The right lower leg of a 43 kg dancing robot. Datum: knee axis.

- Knee: a 98 mm housing turns between two cheeks, 66 mm apart inside, which lean 9° forward. Each has M5 screws at ±8.5 mm, 64 down, and ±15, 84 down; the outer one, which is driven, also has 6 mm dowels at ±19, 73 down, and midway between them a cable comes in, bound for the upper foot drive. Torque 145 N m.
- Knee stop: at 137.5° of bend the thigh's flat back meets two rubber buffers on this part, 16 mm square and 4 thick, at ±24.5. Their seats are centred 5 behind the knee axis and 64 down.
- Ankle: an 8 mm cross pin 350 mm down bears 4 kN. The foot's joint block, with washers, is 23 mm wide.
- Two foot drives, 62 mm across and 58 long, lie crosswise 8 mm behind the knee axis, 136 and 207 down. The upper one's output faces outward, the lower one's inward. Each has eight M3 threads on 56 mm, a cable at the back and, in the wall that it is screwed to, a 47 mm lip seal round its output.
- Foot buffers meet it at 43° toe-up (21 ahead of the pin, 22 above) and 42° toe-down (14 behind, 36 above).
- Covers: two M3 screws in the middle of the shin, 95 and 267 down, and two in the calf at ±19, 171.5 down.
- 300 a year.

Knee, ankle and both drives need parallel axes, so one block of 7075-T6 holds them all, milled from four sides.

It is 66 mm wide to fill the gap between the cheeks. That also suits the drives: each slides in from the side opposite its output and is screwed to a 3 mm wall. With 71 mm between their axes, the 62 mm bores leave a 9 mm web. Behind them the wall is 4 mm, open where the cables come out.

The top is hollowed to a 51 mm radius, 2 mm clear of the knee housing. Below the drives the block tapers to 40 mm. A 23.1 mm slot takes the joint block and leaves two lugs of 8.45 mm, where the pin presses with 4000 / (2 × 8.45 × 8) = 30 MPa.

A nose in front and a flat behind meet the foot's buffers at the two stop angles.

The part in CadQuery (millimetres):

```python
"""Right shank."""

import math
import cadquery as cq


class Module:
    """A joint module. Its axis is Z, the housing's mounting face is z = 0, and the cable slot points to +Y."""

    def __init__(self, d, gear_end, main_bearing, mount, wall):
        self.d = d  # housing diameter
        self.gear_end = gear_end  # depth of the gear room
        self.main_bearing = main_bearing  # bore, outside, width: RAU4005, which is open, and the sealed CRBS 508 V UU
        self.mount = mount  # housing screws: thread, count, circle
        self.wall = wall  # of the link that the housing is screwed to


SMALL = Module(62, 21, (40, 51, 5), (3, 8, 56), 3)
LARGE = Module(86, 23, (50, 66, 8), (4, 10, 78), 4)
CAP_END = 37
LEAD_IN = 0.5
PITCH = {2: 0.4, 2.5: 0.45, 3: 0.5, 4: 0.7, 5: 0.8, 6: 1}
CLEARANCE = {2: 2.4, 2.5: 2.9, 3: 3.4, 4: 4.5, 5: 5.5, 6: 6.6}
SUNK_HEAD = 2.24  # ISO 10642, times the thread
SHANK = 350
GAP = 1  # between links that turn on each other
SLEEVE_D = 69
HIP_D = 98
BUFFER = (16, 4)
KNEE_STOP = 137.5
ANKLE_STOP = 43
ANKLE_DRIVES = ((8, -136), (8, -207))
SHANK_HALF, ANKLE_HALF, CHEEK_LEAN, SHIN_LEAN = 33, 20, 9, 6
ANKLE_PIN = 8
CROSS_HALF, THRUST_WASHER, WASHER_SEAT = (11, 16), (15, 1), 0.5
LUG_GAP = THRUST_WASHER[1] - WASHER_SEAT + 0.05  # from the cross to a lug
ORIGIN, DOWN = cq.Vector(0, 0, 0), cq.Vector(0, 0, -1)


def pos(x, y, z=0):
    return cq.Location((x, y, z))


def tilt(angle):
    """A turn about X."""
    return cq.Location((0, 0, 0), (1, 0, 0), angle)


FLIP = cq.Location((0, 0, 0), (0, 1, 0), 180)


def polar(radius, angle):
    return radius * math.cos(math.radians(angle)), radius * math.sin(math.radians(angle))


def cut_at(body, places, tool):
    for place in places:
        body = body.cut(cq.Workplane(obj=tool.moved(place)))
    return body


def drill(body, places, d, depth):
    """Holes that go down from each place."""
    return cut_at(body, places, cq.Solid.makeCylinder(d / 2, depth, ORIGIN, DOWN))


def tap(body, places, thread, depth):
    """Blind tapped holes; the core hole runs on under the thread."""
    body = drill(body, places, thread, depth)
    return drill(body, places, thread - PITCH[thread], depth + 2 * PITCH[thread])


def countersink(body, places, thread, grip, above=0.5):
    """Holes for countersunk screws whose heads end at each place."""
    body = drill(body, places, CLEARANCE[thread], grip)
    head = SUNK_HEAD * thread / 2
    cone = cq.Solid.makeCone(head + above, thread / 2, head + above - thread / 2, ORIGIN, DOWN)
    return cut_at(body, lifted(places, above), cone)


def seat(body, place, d, depth):
    """A bore with a lead-in."""
    body = drill(body, [place], d, depth)
    return cut_at(body, [place], cq.Solid.makeCone(d / 2 + LEAD_IN, d / 2, LEAD_IN, ORIGIN, DOWN))


def lifted(places, height):
    return [place * pos(0, 0, height) for place in places]


def within(frame, places):
    return [frame * place for place in places]


def circle(d, count, z=0, start=0):
    return [pos(*polar(d / 2, start + 360 * k / count), z) for k in range(count)]


def edges_near(body, *points):
    """The edges along X that are nearest to points of the side view."""
    across = body.edges("|X")
    return body.newObject([across.edges(cq.selectors.NearestToPointSelector((0, *p))).val() for p in points])


def back(m, station):
    """The z of a station of the module."""
    return -(m.gear_end + station)


def middle(m):
    """The z of the middle plane of a joint."""
    return (m.wall + back(m, CAP_END)) / 2


def mount_holes(m, z):
    _, count, d = m.mount
    return circle(d, count, z, 90 + 180 / count)


def frame(origin, z, y):
    return cq.Location(cq.Plane(origin, cq.Vector(y).cross(cq.Vector(z)), z))


class Fork:
    """Two cheeks astride a barrel: one on the output flange, one on the idler bearing. The limb runs along -Y."""

    def __init__(self, module, thick, screws, cable):
        self.module = module
        self.thick = thick
        self.screws = screws  # M5, into the piece between the cheeks: (x, distance from the axis)
        self.cable = cable  # where the lead goes in through the driven cheek


KNEE = Fork(LARGE, 14, ((8.5, 64), (15, 84)), 73)
CHEEK_HEADS = 5.2
KNEE_DOWEL = (6, 24)  # two of them take the knee's torque from its driven cheek into the shank
KNEE_DOWELS = [pos(x, -KNEE.cable, LARGE.wall + GAP) for x in (-19, 19)]


def cheek_inside(m):
    """From the middle of a joint to the inner face of a cheek."""
    return m.wall + GAP - middle(m)


def cheek_screws(fork, side):
    """side: 1 on the driven cheek, -1 on the idle one."""
    z = middle(fork.module) + side * (cheek_inside(fork.module) + fork.thick - CHEEK_HEADS)
    places = [pos(way * x, -y, z) for x, y in fork.screws for way in (1, -1)]
    return places if side > 0 else [place * FLIP for place in places]


def cheek_threads(fork):
    return lifted(cheek_screws(fork, 1) + cheek_screws(fork, -1), CHEEK_HEADS - fork.thick)


KNEE_FORK = tilt(-CHEEK_LEAN) * frame((-middle(LARGE), 0, 0), (1, 0, 0), (0, 0, 1))
SHIN_FACE = pos(0, 0, -SHANK) * tilt(SHIN_LEAN) * frame((0, -13, 0), (0, -1, 0), (-1, 0, 0))  # X runs up the shin
CALF_BACK = ANKLE_DRIVES[0][0] + (SLEEVE_D + 1) / 2
KNEE_POCKET = 26  # its floor, ahead of the knee's axis
SHIN_SCREWS = [pos(x, 0) for x in (85, 258)]
CALF_SCREWS = [frame((x, CALF_BACK, (ANKLE_DRIVES[0][1] + ANKLE_DRIVES[1][1]) / 2), (0, 1, 0), (0, 0, 1)) for x in (-19, 19)]
KNEE_BUFFERS = [tilt(-KNEE_STOP) * frame((x, SLEEVE_D / 2 + 1 + BUFFER[1], 50), (0, -1, 0), (0, 0, 1)) for x in (-24.5, 24.5)]
TOE_BUFFER = (-30, 2)  # the middle of its top, from the ankle's pitch axis
SHANK_BACK = ((13, -SHANK), (15, ANKLE_DRIVES[1][1] - 55))  # its flat over the ankle, from below


def ankle_drive(k):
    """The upper drive looks outward, the lower one inward; both cable slots look back."""
    way = 1 - 2 * k
    return frame((way * (SHANK_HALF - SMALL.wall), *ANKLE_DRIVES[k]), (way, 0, 0), (0, 1, 0))


def make_left_shank():
    (_, upper), (_, lower) = ANKLE_DRIVES
    flat = lambda place: tuple(place.toTuple()[0])[1:]
    top, nose_top, bottom = (flat(SHIN_FACE * pos(x, 0)) for x in (305, 41, 0))
    horn = [flat(KNEE_BUFFERS[0] * pos(0, along)) for along in (11, -25)]
    tip, root = (flat(pos(0, 0, -SHANK) * tilt(-ANKLE_STOP) * pos(0, TOE_BUFFER[0] + along, TOE_BUFFER[1])) for along in (-6, 12))

    def side():
        return cq.Workplane("YZ", origin=(-SHANK_HALF, 0, 0))

    body = (
        side()
        .moveTo(*bottom)
        .threePointArc((0, -SHANK - 13), SHANK_BACK[0])
        .lineTo(*SHANK_BACK[1])
        .lineTo(CALF_BACK, lower - 20)
        .lineTo(CALF_BACK, upper + 16)
        .lineTo(16, -90)
        .lineTo(*horn[0])
        .lineTo(*horn[1])
        .lineTo(*top)
        .close()
        .extrude(2 * SHANK_HALF)
    )
    body = edges_near(body, (CALF_BACK, lower - 20), (CALF_BACK, upper + 16), SHANK_BACK[1], (16, -90)).fillet(30)
    # the nose that the foot's buffer meets
    body = body.union(side().polyline([nose_top, tip, root]).close().extrude(2 * SHANK_HALF))
    body = edges_near(body, nose_top, (root[0] - 3, root[1] + 3)).fillet(6.5)
    body = edges_near(body, tip).fillet(2)
    body = body.cut(side().circle(HIP_D / 2 + 2).extrude(2 * SHANK_HALF))
    body = body.cut(side().moveTo(-2, -282).slot2D(55, 15, 90).extrude(2 * SHANK_HALF))

    # the taper toward the ankle, and the slot for the cross
    for way in (1, -1):
        points = [(way * x, z) for x, z in ((ANKLE_HALF, -SHANK - 20), (40, -SHANK - 20), (40, lower - 5), (ANKLE_HALF, -SHANK + 55))]
        body = body.cut(cq.Workplane("XZ", origin=(0, 60, 0)).polyline(points).close().extrude(120))
    body = body.cut(
        cq.Workplane("XY")
        .box(2 * (CROSS_HALF[0] + LUG_GAP), 120, 56)
        .edges("|Y")
        .fillet(6.5)
        .translate((0, 0, -SHANK - 10))
    )

    # room for the lead that comes through the knee
    body = body.cut(
        cq.Workplane("XY")
        .box(32, 80, 56, centered=(True, False, True))
        .edges("|Y")
        .fillet(8.5)
        .translate((0, -KNEE_POCKET, -68))
    )
    body = drill(body, [KNEE_FORK * pos(0, -KNEE.cable, LARGE.wall + GAP)], 10, SHANK_HALF)
    body = tap(body, within(KNEE_FORK, cheek_threads(KNEE)), 5, 13)
    body = drill(body, within(KNEE_FORK, KNEE_DOWELS), KNEE_DOWEL[0] - 0.02, KNEE_DOWEL[1] - KNEE.thick + 1.5)

    cable_slot = cq.Solid.makeBox(14, 20, 14, cq.Vector(-7, -10, -14))
    for k in (0, 1):
        drive = ankle_drive(k)
        mouth = drive * pos(0, 0, SMALL.wall - 2 * SHANK_HALF) * FLIP
        body = seat(body, mouth, SMALL.d, 2 * SHANK_HALF - SMALL.wall)
        body = drill(body, [drive * pos(0, 0, SMALL.wall)], SMALL.main_bearing[1] - 4, SMALL.wall)
        body = countersink(body, within(drive, mount_holes(SMALL, SMALL.wall)), 3, SMALL.wall)
        body = cut_at(body, [mouth * pos(0, SMALL.d / 2)], cable_slot)

    body = drill(body, [frame((30, 0, -SHANK), (1, 0, 0), (0, 1, 0))], ANKLE_PIN - 0.02, 60)
    body = tap(body, within(SHIN_FACE, SHIN_SCREWS), 3, 7)
    return tap(body, CALF_SCREWS, 3, 7)


result = make_left_shank().mirror("YZ")
```
